Background: 50 m of tether, with two 26 mm hydraulic hoses side by side, is wound on a powered reel. This part is the drum between the flanges.

- Datum: the reel's axis and the middle of its length.
- Flanges: flat discs, 568 mm apart inside, welded on.
- Hoses: least bend radius 75 mm, to their middle.
- Inside, at a radius of 116 mm, three hose joints lie 102, 140 and 195 mm from the middle toward one end; pipe fittings lie near both ends. All must be reached with a spanner, and the hoses pass out there.
- Two clamps hold the first turn, on opposite sides, 194 mm from the middle toward the same end as the joints. The first is 87 degrees on from the joints, the way the hoses leave them. Each has two M6 screws, 104 mm apart along the axis.
- Load: 210 N m of torque; winding pull up to 1.4 kN, in five layers.
- Outdoors; 40 a year.

The joints inside decide the diameter, not the hoses. They lie at a radius of 116 mm, so the drum is 265 mm inside, and 285 mm outside with its 10 mm wall. The first layer then bends to 155 mm, twice what the hoses need.

At this volume I cut the flat blank by laser, with its openings, then roll it and weld one seam. The S235 sheet rolls and welds easily.

Near each end is a window, from 85 to 255 mm off the middle and 70 degrees round, for hand and spanner. Its corners have a 15 mm radius, so that they don't start cracks. The hoses are pulled across its edges, which would cut them if left square. So the edges are rounded to a radius of 2 mm, inside and out, while the blank is still flat.

One layer presses with 1,400/(155 x 52) = 0.17 N/mm², or about 2.5 MPa round the wall; five make less than 13. That holds only where the wall is whole. At a window each layer turns by 35 degrees over the free edge and presses on it with 1,400 x sin 35°/52 = 15 N/mm, five with up to 77. Over 170 mm, held at both ends, that makes 77 x 170²/12 = 185,000 N mm. If 60 mm of the wall beside the edge helps, the stress in a 5 mm wall would be 185,000/(60 x 5²/6) = 740 MPa, and S235 yields at 235: the edges would bend in under the full load. So the wall is 10 mm thick, which brings this down to 185,000/(60 x 10²/6) = 185 MPa. The wall also takes the four M6 threads of the clamps directly, 10 mm long, so nothing has to be held inside while they are tightened.

The part in build123d (millimetres):

```python
"""Reel barrel. Rolled from the flat, with a welded seam."""

import math
from build123d import *

def polar(r, angle, x=0.0, y=0.0):
    return x + r * math.cos(math.radians(angle)), y + r * math.sin(math.radians(angle))


REEL_GAP = 568
BARREL_D, BARREL_WALL = 285, 10  # the tether's compact hoses bend to a radius of 75; five layers of them press on the windows' free edges
BARREL_WINDOW, WINDOW_ANGLES, WINDOW_R = (85, 255), (-30, 40), 15  # at each end, along the barrel and round it: every joint inside is made up through one
WINDOW_EDGE_R = 2  # on the windows' edges, inside and out, for the hoses are pulled across them
SADDLE_AT = 194
SADDLE_ANGLES = (75, 255)
SADDLE_SCREWS = (-52, 52)


def shape(*points):
    """A closed outline through (x, y) or (x, y, corner radius)."""
    with BuildSketch() as s:
        Polygon(*[p[:2] for p in points], align=None)
        for p in points:
            if len(p) > 2:
                fillet(s.vertices().sort_by_distance((p[0], p[1], 0))[0], p[2])
    return s.sketch


def field(x0, x1, y0, y1, r=0):
    return shape(*[(x, y, r) if r else (x, y) for x, y in ((x0, y0), (x1, y0), (x1, y1), (x0, y1))])


def drill(point, way, d, depth, tip=False):
    """Takes a hole out of the piece in hand, with or without the drill's point."""
    with Locations(Plane(origin=point, z_dir=way)):
        Cylinder(d / 2, depth, align=UP, mode=Mode.SUBTRACT)
    if tip:
        with Locations(Plane(origin=Vector(point) + Vector(way).normalized() * depth, z_dir=way)):
            Cone(d / 2, 0, d / 2 / math.tan(math.radians(59)), align=UP, mode=Mode.SUBTRACT)


UP = (Align.CENTER, Align.CENTER, Align.MIN)
Z = Vector(0, 0, 1)
SADDLE_PLACES = [Plane(origin=(*polar(BARREL_D / 2, angle), SADDLE_AT), x_dir=Z, z_dir=(*polar(1, angle + 90), 0)) for angle in SADDLE_ANGLES]  # y points outward


def saddle_holes():
    return [(place.from_local_coords((x, 0, 0)), -place.y_dir) for place in SADDLE_PLACES for x in SADDLE_SCREWS]


r, (start, end) = BARREL_D / 2, WINDOW_ANGLES
with BuildPart() as p:
    with BuildSketch(Plane(origin=(0, 0, 0), x_dir=(-1, 0, 0), z_dir=Z)):  # the seam lies opposite the windows
        Circle(r)
        Circle(r - BARREL_WALL, mode=Mode.SUBTRACT)
    extrude(amount=REEL_GAP / 2, both=True)
    with BuildPart(mode=Mode.SUBTRACT) as windows:
        revolve(Rot(0, 0, start) * (Plane.XZ * field(r - 2 * BARREL_WALL, r + BARREL_WALL, *BARREL_WINDOW)), Axis.Z, end - start)
        fillet(windows.edges().group_by(SortBy.LENGTH)[0], WINDOW_R)
        mirror(about=Plane.XY)
    fillet([edge for face in p.faces().sort_by(SortBy.AREA)[-2:] for edge in face.inner_wires().edges()], WINDOW_EDGE_R)
    for point, way in saddle_holes():
        drill(point, way, 6, 2 * BARREL_WALL)

result = p.part
```
